It hangs a steering column on the side of a rocker beam. Two of this hand are needed.

Origin: steering axis, at the column's top flange face; x outboard, z up.

- Beam face: x = -110, z 0 to 86. Four M8 screws come out of it at y ±44, z 17 and 69, and reach 13 beyond. Two 6 mm pins: y ±20, z 43.
- Column, from below: 115.9 mm pilot, 22 high; M6 threads on a 128 circle, 30 and 60 degrees from the x axis in every quadrant; a 6 mm pin at -135 degrees. Its screws go in from above. A 110 mm motor adapter rises through the middle.
- Two M5 cable clips on the plane y = -70: x -14.5 and -84.8, z 20.
- The tyre stays 207 from the axis.

Worst loads: 1,100 N upward at x = 288, and 300 N m about the axis. Sand and dust.

The wheel tries to fold the part up against the beam, so it becomes an open box: a 12 mm back, an 11 mm floor and 8 mm side walls that fall from 86 high at the back to 27 at the tip. At the steering axis the moment is 1,100 x 0.288 = 317 N m. The two walls, 55 high there, take it at about 39 MPa, which suits 6061-T6.

The 116 mm hole centres the column, and the open top leaves room for its screws and the motor. The M8 threads go right through the back. The clip threads and the pin hole at -135 degrees give the bracket its hand.

With two to make, it is milled from a squared block. The pocket is up to 75 deep, so its corners have a 10.5 mm radius for a stiff 20 mm cutter.

The model, in CadQuery:

```python
"""Mirrored steering bracket."""

from math import cos, radians, sin
import cadquery as cq

STEER_X = 700  # steering axes from the middle
PIVOT_Z = 545
CORNER_DOWEL = 6
BEAM_X = 560
BEAM_W = 60
BEAM_H = 86
BEAM_OUT = BEAM_X + BEAM_W / 2
BRACKET_BOLTS, BRACKET_DOWELS = (88, 52), 40  # pitches along and across the beam
HARNESS = {"wheel": (18, 11, 10), "steering": (14, 9.5, -11), "encoder": (5, 24, -2)}  # each corner's cables: the first figure is the diameter, the other two are not used here
CLIP_WALL = 2.3
CLIP_REACH = 7.5
BRACKET_CLIP_Z = 522
BRACKET_Z, BRACKET_W, BRACKET_TIP, BRACKET_NOSE = PIVOT_Z - BEAM_H / 2, 140, 82, 27
BRACKET_BACK = BEAM_OUT - STEER_X
BRACKET_WALL = 8
BRACKET_FLOOR = 11
BRACKET_BACK_T = 12
COLUMN_PILOT = 116
COLUMN_PCD = 128
READER_ANGLE = 135
CLEAR = {3: 3.4, 4: 4.5, 5: 5.5, 6: 6.6, 8: 9, 10: 11, 12: 13.5}


def polar(radius, angle):
    return radius * cos(radians(angle)), radius * sin(radians(angle))


def ring_of(pcd, count, start=0):
    return [polar(pcd / 2, start + 360 * k / count) for k in range(count)]


def grid_of(across, along, at=(0, 0)):
    return [(at[0] + i * across / 2, at[1] + j * along / 2) for j in (-1, 1) for i in (-1, 1)]


def clip_reach(name):
    """From a clip's screw to the axis of its cable."""
    return HARNESS[name][0] / 2 + CLIP_REACH


def clip_lift(name):
    """From the face that a clip lies on to the axis of its cable."""
    return HARNESS[name][0] / 2 + CLIP_WALL


COLUMN_SCREWS = ring_of(COLUMN_PCD, 4, READER_ANGLE - 15) + ring_of(COLUMN_PCD, 4, READER_ANGLE + 15)  # in the bracket
BRACKET_CLIPS = {"steering": -clip_reach("steering"), "encoder": -BRACKET_W / 2 - clip_lift("encoder") - clip_reach("encoder")}  # x of their screws
BRACKET_RIDGE = BRACKET_BACK + BRACKET_BACK_T + 10  # the gussets fall from here to the tip


def make_steering_bracket():
    """Its underside is z = 0, with the steering axis at the origin and x outboard; +y faces the rover's middle."""
    back, front = BRACKET_BACK + BRACKET_BACK_T, BRACKET_TIP - BRACKET_WALL
    pocket = (
        cq.Workplane("XY")
        .box(front - back, BRACKET_W - 2 * BRACKET_WALL, BEAM_H, centered=(True, True, False))
        .edges("|Z")
        .fillet(10.5)
        .translate(((back + front) / 2, 0, BRACKET_FLOOR))
    )
    floor = cq.Workplane("XY")
    rear = cq.Workplane("YZ", origin=(BRACKET_BACK, 0, 0))
    side = cq.Workplane("XZ", origin=(0, BRACKET_W / 2, 0))

    return (
        cq.Workplane("XZ")
        .polyline([(BRACKET_BACK, 0), (BRACKET_TIP, 0), (BRACKET_TIP, BRACKET_NOSE), (BRACKET_RIDGE, BEAM_H), (BRACKET_BACK, BEAM_H)])
        .close()
        .extrude(BRACKET_W / 2, both=True)
        .cut(pocket)
        .cut(floor.circle(COLUMN_PILOT / 2).extrude(BRACKET_FLOOR))
        .faces("<Z")
        .edges("%CIRCLE")
        .chamfer(0.5)
        .cut(cq.Workplane("XY").pushPoints(COLUMN_SCREWS).circle(CLEAR[6] / 2).extrude(BRACKET_FLOOR))
        .cut(cq.Workplane("XY").pushPoints([polar(COLUMN_PCD / 2, READER_ANGLE)]).circle(6 / 2).extrude(BRACKET_FLOOR))
        .copyWorkplane(rear)
        .pushPoints(grid_of(*BRACKET_BOLTS, (0, BEAM_H / 2)))
        .circle(8 / 2)
        .extrude(BRACKET_BACK_T, combine="cut")
        .copyWorkplane(rear)
        .pushPoints([(s * BRACKET_DOWELS / 2, BEAM_H / 2) for s in (-1, 1)])
        .circle(CORNER_DOWEL / 2)
        .extrude(BRACKET_BACK_T, combine="cut")
        .copyWorkplane(side)
        .pushPoints([(x, BRACKET_CLIP_Z - BRACKET_Z) for x in BRACKET_CLIPS.values()])
        .circle(5 / 2)
        .extrude(BRACKET_WALL, combine="cut")
    )


result = make_steering_bracket().mirror("XZ")
```
